This gear turns the middle wheel on one side of a toy robot, and passes the drive on to the next gear. It has 44 teeth of module 0.5 and meshes with two 18-tooth pinions, 15.5 mm away on either side.

It sits fast on a 3 mm steel shaft that is knurled under it. Measure z outward from the end of a free gear on the same shaft. That end is 10 mm across and has a gate mark up to 0.5 mm high, 3 to 3.8 mm from the axis. On your other side a loose tube, 4.8 across, begins at z = 4.8. Leave 0.15 mm of play at each.

Two neighbouring wheels overlap yours in side view: one ends at z = -0.5, the other starts at z = 4.7 and comes within 4 mm of the shaft's axis. Between them both pinions have teeth. Stalled torque is 65 mN m. We make 40,000 a year.

The teeth have to run between two overlapping wheels. They are 2 mm wide and start 1.4 mm from the inner end, which leaves about 2 mm to one wheel and 1.1 to the other. The tooth load is 65 / 11 = 5.9 N, modest for acetal.

Both hub ends are rubbing faces, and each is sized round a gate. The inner hub is 5.2 mm across, so it stays inside the mark on the free gear. The outer hub is 7.2 mm: this gear's own gate sits on it 3.1 mm from the axis, outside the tube, so its mark cannot take up the play. At 3.6 mm radius that hub still passes the neighbouring wheel.

The bore is 0.08 mm smaller than the shaft and 4.5 mm long. The knurl bites into it and carries the torque. The mould is a straight pull.

The model, in FreeCAD:

```python
"""Green gear. Here z = 0 is its inner end, which lies at z = 0.15 in the brief."""

import math
import FreeCAD as App
import Part
from FreeCAD import Vector

MODULE, PRESSURE_ANGLE, THINNING = 0.5, 20, 0.06
WHEEL_TEETH = 44
OUTPUT_FACE = 2
GREEN_BACK, GREEN_LONG, HUB_D = 1.4, 4.5, 5.2
GREEN_HUB_D = 7.2  # its outer hub stands out round the clear tube, and takes the gate there
SHAFT_D = 3
PRESS = 0.08
LEAD_IN = 0.3


def polar(radius, degrees):
    return radius * math.cos(math.radians(degrees)), radius * math.sin(math.radians(degrees))


def teeth(count, z, shift=0.0, turn=0.0, addendum=1.0):
    """The section at height z of an involute gear with a tooth on the x axis, turned by so many pitches."""
    angle = math.radians(PRESSURE_ANGLE)
    pitch_r = MODULE * count / 2
    base, root, tip = pitch_r * math.cos(angle), pitch_r + MODULE * (shift - 1.25), pitch_r + MODULE * (shift + addendum)
    thick = MODULE * (math.pi / 2 + 2 * shift * math.tan(angle)) - THINNING

    def half(r):
        roll = math.acos(min(base / r, 1))
        return math.degrees(thick / (2 * pitch_r) + math.tan(angle) - angle - math.tan(roll) + roll)

    start = max(base, root + MODULE / 4)
    flank = [(r, half(r)) for r in (start, (start + tip) / 2, tip)]
    foot = half(start) * (0.95 if count < 12 else 1.05)
    edges = []
    for k in range(count):
        middle = (k + turn) * 360 / count
        rising = [Vector(*polar(r, middle - a), z) for r, a in flank]
        falling = [Vector(*polar(r, middle + a), z) for r, a in reversed(flank)]
        first, last, following = [Vector(*polar(root, middle + a), z) for a in (-foot, foot, 360 / count - foot)]
        edges += [Part.makeLine(first, rising[0]), Part.Arc(*rising).toShape(), Part.makeLine(rising[2], falling[0]),
                  Part.Arc(*falling).toShape(), Part.makeLine(falling[2], last), Part.makeLine(last, following)]
    return Part.Face(Part.Wire(edges))


def bore(d, z0, z1, lead=LEAD_IN):
    """A hole along z with a lead-in at both mouths."""
    r = d / 2
    points = [(0, z0), (r + lead, z0), (r, z0 + lead), (r, z1 - lead), (r + lead, z1), (0, z1), (0, z0)]
    profile = Part.Face(Part.makePolygon([Vector(x, 0, z) for x, z in points]))
    return profile.revolve(Vector(0, 0, 0), Vector(0, 0, 1), 360)


hub = Part.makeCylinder(HUB_D / 2, GREEN_BACK)
outer_hub = Part.makeCylinder(GREEN_HUB_D / 2, GREEN_LONG - GREEN_BACK, Vector(0, 0, GREEN_BACK))
wheel = teeth(WHEEL_TEETH, GREEN_BACK).extrude(Vector(0, 0, OUTPUT_FACE))
gear = wheel.fuse(outer_hub).fuse(hub).removeSplitter()

result = gear.cut(bore(SHAFT_D - PRESS, 0, GREEN_LONG))
Part.show(result)
```
